Design the right-hand journal of a prosthetic knee's hinge. It is fixed to the shin's cheek, and the head turns on it in a plain bush. Distances x run outward from the mid-plane; other positions are (forward, up) from the knee axis.

- Drum, inboard: face at x 10.8, with a Ø25 register to x 9.0. It has M3 threads at (3.7, 8.7) and (−9.5, 0), and M6 at (2, −4.6).
- Bush: bore Ø28, x 11.2 to 19.7, with a flange Ø37 whose outer face is at 19.7.
- Cheek: inner face at x 26, with Ø5 dowels at (7.5, 1.2) and (5, −13) that reach in to x 21. The M6 bolt passes through from outside.
- A link sweeps past in front: outboard of the bush, stay within 13.5 mm forward of the axis.

The bush loads it with up to 8 kN, mostly downward, while the head rocks, in damp and sweat. We build 300 knees a year.

Three diameters on one axis do the work, so the part is turned from stainless 17-4PH, aged to H1025, and its holes are milled afterwards. A Ø24.97 spigot centres it in the drum. A Ø27.96 journal runs in the bush with 0.04 mm of play. A Ø36 flange, x 19.8 to 25.96, leaves 0.1 mm of end play at the bush and 0.04 at the cheek, which the bolt draws shut.

The flange is cut flat 13.2 mm ahead of the axis to clear the link. Two countersunk M3 screws hold the disc to the drum without standing proud of the face.

The dowels locate it in the cheek. One hole is round and the other is a slot, 0.6 mm longer and pointing at the first, so small errors in spacing don't jam them. The price is that the slot lies nearly along the downward load, so the dowel in the round hole takes most of it. The load also passes 7.5 mm behind that dowel, and the slot's dowel, 14.4 mm away, holds the turn with 8000 × 7.5 / 14.4 = 4.2 kN across the slot. The round hole's dowel then carries 7.3 kN upright and 4.1 kN level, 8.4 kN together: up to 8400 / (5 × 4) = 420 N/mm² on its seat before the bolt's friction helps.

That is too much for 303, which yields at about 240 N/mm², and the M6 bolt's friction takes only some 1.5 kN: the hole would wear oval and the joint work loose. So the steel is 17-4PH aged to H1025, which yields at about 1000 N/mm², 2.4 times the stress on the seat, and stands sweat better. It is bought as aged bar, so no heat treatment shifts the sizes after turning. The price is a dearer bar that cuts more slowly than 303. The joint still has to be tested.

The model, in FreeCAD:

```python
"""Right disc, of stainless 17-4PH aged to H1025: 303 would yield at the dowels."""

import math
import FreeCAD as App
import Part
from FreeCAD import Vector

LEAD_IN = 0.4  # chamfer of bores and shaft ends
CHEEK_X = 26
BOLT, BOLT_HOLE_D = (2, -4.6), 6.4  # disc bolt, from the knee axis
DOWELS = [(7.5, 1.2), (5, -13)]
DOWEL_D = 5
DOWEL_SLIP_D = 5.03
BEARING_BORE = 28
BEARING_FACE = 19.7
DRUM_X = 10.8
REGISTER_D = 25
REGISTER_X = 9.2
DOWEL_FLOOR_X, DOWEL_SLOT = 21, 0.6
DISC_D, DISC_EDGE, DISC_FLAT_Y = 36, 0.7, 13.2  # the flat clears the link
DISC_X = (BEARING_FACE + 0.1, CHEEK_X - 0.04)  # end play for the head; play between the cheeks, which the bolts draw shut
DISC_SCREWS = [(9.5 * math.cos(math.radians(a)), 9.5 * math.sin(math.radians(a))) for a in (67, 180)]


def rod_along(start, end, d):
    """A cylinder from one point to another."""
    run = Vector(*end) - Vector(*start)
    return Part.makeCylinder(d / 2, run.Length, Vector(*start), run)


def bore(piece, start, end, d):
    """Cuts a round hole in the piece being built."""
    return piece.cut(rod_along(start, end, d))


def lead_in(piece, mouth, inward, d, size=LEAD_IN):
    """A 45 degree chamfer at the mouth of a bore."""
    return piece.cut(Part.makeCone(d / 2 + size, d / 2 - size, 2 * size, Vector(*mouth), Vector(*inward)))


def turned(profile):
    """A solid of revolution about the x axis from (radius, place along the axis) corners."""
    points = [Vector(x, r, 0) for r, x in profile]
    face = Part.Face(Part.makePolygon(points + points[:1]))
    return face.revolve(Vector(0, 0, 0), Vector(1, 0, 0), 360)


SPIGOT_R, JOURNAL_R = (REGISTER_D - 0.03) / 2, (BEARING_BORE - 0.04) / 2
DISC_PROFILE = [(0, REGISTER_X), (SPIGOT_R - 0.3, REGISTER_X), (SPIGOT_R, REGISTER_X + 0.3), (SPIGOT_R, DRUM_X), (JOURNAL_R - 0.3, DRUM_X), (JOURNAL_R, DRUM_X + 0.6), (JOURNAL_R, DISC_X[0]),
                (DISC_D / 2 - LEAD_IN, DISC_X[0]), (DISC_D / 2, DISC_X[0] + LEAD_IN), (DISC_D / 2, DISC_X[1] - DISC_EDGE), (DISC_D / 2 - DISC_EDGE, DISC_X[1]), (0, DISC_X[1])]
COUNTERSINK_D = 6.9


def dowel_slot():
    """The second dowel's seat is a slot that points at the first."""
    (y0, z0), (y1, z1) = DOWELS
    centre = Vector(DOWEL_FLOOR_X, y1, z1)
    along = Vector(0, y1 - y0, z1 - z0)
    along.normalize()
    across = Vector(1, 0, 0).cross(along)
    r = DOWEL_SLIP_D / 2
    a, b = centre - along * (DOWEL_SLOT / 2), centre + along * (DOWEL_SLOT / 2)
    outline = [
        Part.LineSegment(a - across * r, b - across * r),
        Part.Arc(b - across * r, b + along * r, b + across * r),
        Part.LineSegment(b + across * r, a + across * r),
        Part.Arc(a + across * r, a - along * r, a - across * r),
    ]
    return Part.Face(Part.Wire([c.toShape() for c in outline]))


disc = turned(DISC_PROFILE)
disc = disc.cut(Part.makeBox(DISC_D, DISC_D, DISC_D, Vector(DISC_X[0], DISC_FLAT_Y, -DISC_D / 2)))
disc = bore(disc, (0, *BOLT), (CHEEK_X, *BOLT), BOLT_HOLE_D)
disc = bore(disc, (DOWEL_FLOOR_X, *DOWELS[0]), (CHEEK_X, *DOWELS[0]), DOWEL_SLIP_D)
disc = disc.cut(dowel_slot().extrude(Vector(CHEEK_X - DOWEL_FLOOR_X, 0, 0)))
for at in DOWELS:
    disc = lead_in(disc, (DISC_X[1], *at), (-1, 0, 0), DOWEL_D, 0.3)
for at in DISC_SCREWS:
    disc = bore(disc, (0, *at), (CHEEK_X, *at), 3.4)
    disc = disc.cut(Part.makeCone(COUNTERSINK_D / 2, 1, COUNTERSINK_D / 2 - 1, Vector(DISC_X[1], *at), Vector(-1, 0, 0)))

result = disc.removeSplitter()
Part.show(result)
```
